Please design the ring that carries the front ends of 48 copper blades in a 2000 A, 50 Hz socket contact. Take its outer face as zero.

The blades come in pairs 6.08 mm wide, with 0.2 to 0.4 mm side play. They are lowered in from outside until they rest at 45.5 mm radius, pressing with up to 18 N a pair. Six pins, 60° apart on a 97 mm circle, have 4.8 mm shoulders against the back of the ring and 3 mm tails through it. The pairs stand 9, 23, 37 and 51° on from each pin.

A coil spring lies round the blades from 2.5 mm behind zero. In service it is lifted forward over this ring, and already has to stretch over blade backs at 54.5 mm radius. The breaker's arm, 72 mm in diameter, passes through the bore. A hand may grip the cage with 200 N across this ring. Volume: 20,000 a year.

Blades that arrive from outside need slots open at the rim. They are 6.4 mm wide, which gives 0.32 mm play, with floors at 45.5 mm radius and relieved corners so that each pair sits flat.

The outside diameter is 108 mm. At 54 mm radius it stays under the blade backs, so the spring needs no extra stretch to pass.

Open slots leave the strength to the band between their floors and the bore. The sheet is therefore 1.9 mm, near the most that fits ahead of the spring. With an 84 mm bore the band would be 3.5 mm wide, and still too weak: a grip F across the ring would bend it with 0.318 × F × 43.75 mm, and its section modulus would be 3.88 mm³, so at 205 MPa the band alone would yield at about 57 N against the 200 N grip. The pins share some of the load, but bend too easily to make up the rest. The bore is therefore 76 mm. That makes the band 7.5 mm wide, with a section modulus of 17.8 mm³ at a mean radius of 41.75 mm, so it yields at about 275 N, and the arm still has 2 mm all round. The grip remains to be tested.

Stainless 304 avoids magnetic heating round the current. The flat shape is pierced and blanked in one progressive die, which keeps slots and pin holes true to each other. The 3.1 mm pin holes are countersunk to 4.9 mm on the outer face for the riveted tails.

CAD program (CadQuery, mm):

```python
"""Front ring."""

import cadquery as cq

GROUPS, PAIRS, PAIR_PITCH = 6, 4, 14  # a group is one pin and four pairs of fingers
PIN_ANGLES = [360 / GROUPS * g for g in range(GROUPS)]
SLOT_ANGLES = [a + 180 / GROUPS + PAIR_PITCH * (p - (PAIRS - 1) / 2) for a in PIN_ANGLES for p in range(PAIRS)]
FRONT_SHEET = 1.9
RING_BORE = 76  # clears the arm by 2 all round, and leaves a band 7.5 wide inside the slots to take a hand's grip
FRONT_D = 108
SLOT_W, SLOT_FLOOR, SLOT_END = 6.4, 45.5, 61.8
RELIEF_W, RELIEF_L, RELIEF_R = 0.8, 2.6, 0.8  # at the corners of a slot's floor, so that the blades sit flat
PIN_CIRCLE = 97
PIN_HOLE = 3.1
SINK_D = 4.9


def slot(end):
    """For a pair of fingers, along x from its floor out to the radius `end`."""
    return (
        cq.Workplane("XY")
        .polyline([
            (SLOT_FLOOR, -SLOT_W / 2 - RELIEF_W),
            (SLOT_FLOOR + RELIEF_L, -SLOT_W / 2),
            (end, -SLOT_W / 2),
            (end, SLOT_W / 2),
            (SLOT_FLOOR + RELIEF_L, SLOT_W / 2),
            (SLOT_FLOOR, SLOT_W / 2 + RELIEF_W),
        ])
        .close()
        .extrude(-FRONT_SHEET)
        .edges("|Z and (not >X)")
        .fillet(RELIEF_R)
    )


ring = cq.Workplane("XY").circle(FRONT_D / 2).circle(RING_BORE / 2).extrude(-FRONT_SHEET)

opening = slot(SLOT_END)
for angle in SLOT_ANGLES:
    ring = ring.cut(opening.rotate((0, 0, 0), (0, 0, 1), angle))

result = (
    ring.copyWorkplane(cq.Workplane("XY"))
    .polarArray(PIN_CIRCLE / 2, 0, 360, GROUPS)
    .cskHole(PIN_HOLE, SINK_D, 90)
)
```
